- A wheel that drives a toothed steel shaft in a small servo, with no slip and no play.
- Driver: 9 teeth, module 0.2, 25°, profile shift 0.5, tip Ø2.33, at centres of 4.05. The ratio is to be 32:9.
- Heights from the wheel's lower face: the driver's teeth reach from -0.1 to 1.05.
- The shaft has 8 teeth of module 0.3, 25°, profile shift 0.5. From 0 to 1.0 their tops are ground to 2.60, to suit the wheel's hardened hole; above 1.0 they stand at full height and form a shoulder.
- A loose gear turns against the lower face, close to the shaft.
- Next parts: a wheel 0.1 below and a pinion 0.1 above. Case walls are 3.6 from the axis. On one side the next shaft's bush stands nearer, 3.44 from the axis and as high as the wheel.
- 0.15 N·m at stall, 770 rpm, greased.
- The shop's finest hob is module 0.3, and it cannot grind so small a hole after hardening.
- Needed: 4,000 a year.

The shaft's own teeth can do the driving, so the hole copies them. It is broached with eight tooth spaces and is 2.59 across, tight by 0.01 on the ground tops. Hardening can move the hole by as much as that, so the tops are ground last, to suit it. Torque goes through the flanks, not through friction: 0.15 N·m at a radius of about 1.15 is 130 N over eight teeth.

The wheel has 32 teeth of module 0.2, 6.5 across, which leaves 0.35 to the case walls and 0.19 to the next shaft's bush. Its face is 1.0, the whole length of the ground section, so it seats against the shoulder. Between hole and tooth roots there is 1.5 of steel.

Module 0.2 is below the shop's finest hob, so the wheel is metal injection moulded in 16MnCr5, then broached and case-hardened. Both faces are ground afterwards, because one is a thrust face and the other sets the wheel's height on the shaft.

CAD program (CadQuery, mm):

```python
"""Third gear. Metal injection moulded, not hobbed, since the shop's finest hob is module 0.3"""

from math import acos, atan2, cos, hypot, pi, radians, sin, tan
import cadquery as cq


class Gear:
    def __init__(self, module, teeth, shift, tip_d, backlash=0, pressure=25):
        self.module = module
        self.teeth = teeth
        self.shift = shift
        self.tip_d = tip_d
        self.backlash = backlash
        self.pressure = pressure

    @property
    def root_d(self):
        return self.module * (self.teeth - 2.5 + 2 * self.shift)


PINIONS = [Gear(0.15, 10, 0.55, 1.95, pressure=20), Gear(0.15, 12, 0.55, 2.24), Gear(0.2, 9, 0.5, 2.33),
           Gear(0.3, 8, 0.5, 3.21, 0.006), Gear(0.3, 9, 0.75, 3.61, 0.006)]
WHEELS = [Gear(0.15, 45, -1.01, 6.73, 0.035, 20), Gear(0.15, 43, -1.03, 6.44, 0.035), Gear(0.2, 32, -0.74, 6.5, 0.035),
          Gear(0.3, 22, -0.66, 6.78, 0.012), Gear(0.3, 22, -0.22, 7.08, 0.006)]
ROOT_BLEND = 0.3  # the tip radius of the basic rack, in modules
FACES = [0.4, 0.5, 1, 1.85, 3.3]
STUBS, PRESS = {3: 2.6, 4: 3}, 0.01  # under its wheel, a pinion's teeth are ground to stubs that suit the hardened hole
BROACH_PILOTS = {3: 2, 4: 2.45}


def polar(r, angle):
    return r * cos(angle), r * sin(angle)


def teeth(gear, over=0.0):
    """The outline of a spur gear with a tooth on +x, over larger across its tips: involute flanks, and the roots that the basic rack rolls out."""
    pressure, pitch_r, step = radians(gear.pressure), gear.module * gear.teeth / 2, 2 * pi / gear.teeth
    base_r, root_r, tip_r = pitch_r * cos(pressure), gear.root_d / 2, (gear.tip_d + over) / 2
    thick = gear.module * (pi / 2 + 2 * gear.shift * tan(pressure)) - gear.backlash
    blend = ROOT_BLEND * gear.module
    sunk = pitch_r - root_r - blend
    aside = thick / 2 + sunk * tan(pressure) + blend / cos(pressure)

    def on_root(slope):
        along = sunk / tan(slope)
        u, v = along + blend * cos(slope), pitch_r - sunk - blend * sin(slope)
        return hypot(u, v), (aside + along) / pitch_r - atan2(u, v)

    def on_flank(r):
        roll = acos(base_r / r)
        return r, thick / (2 * pitch_r) + tan(pressure) - pressure - tan(roll) + roll

    root = [on_root(pressure + (pi / 2 - pressure) * t) for t in (0, 0.2, 0.55)]
    flank = [root[0], *[on_flank(root[0][0] + (tip_r - root[0][0]) * t) for t in (0.2, 0.55, 1)]]
    gap = [*root, (root_r, step / 2), *[(r, step - a) for r, a in root[::-1]]]
    outline = cq.Workplane("XY").moveTo(*polar(flank[0][0], -flank[0][1]))
    for mid in (k * step for k in range(gear.teeth)):
        outline = (
            outline
            .spline([polar(r, mid - a) for r, a in flank[1:]], includeCurrent=True)
            .threePointArc(polar(tip_r, mid), polar(tip_r, mid + flank[-1][1]))
            .spline([polar(r, mid + a) for r, a in flank[-2::-1]], includeCurrent=True)
            .spline([polar(r, mid + a) for r, a in gap[1:]], includeCurrent=True)
        )
    return outline.close()


def stub_hole(k, depth):
    """The hole of the wheel on pinion k: the pinion's own teeth, tight on their ground tops."""
    pilot = cq.Workplane("XY").circle(BROACH_PILOTS[k] / 2).extrude(depth)
    return teeth(PINIONS[k], STUBS[k] - PRESS - PINIONS[k].tip_d).extrude(depth).union(pilot)


wheel = teeth(WHEELS[2]).extrude(FACES[2]).cut(stub_hole(3, FACES[2]))

result = wheel
```
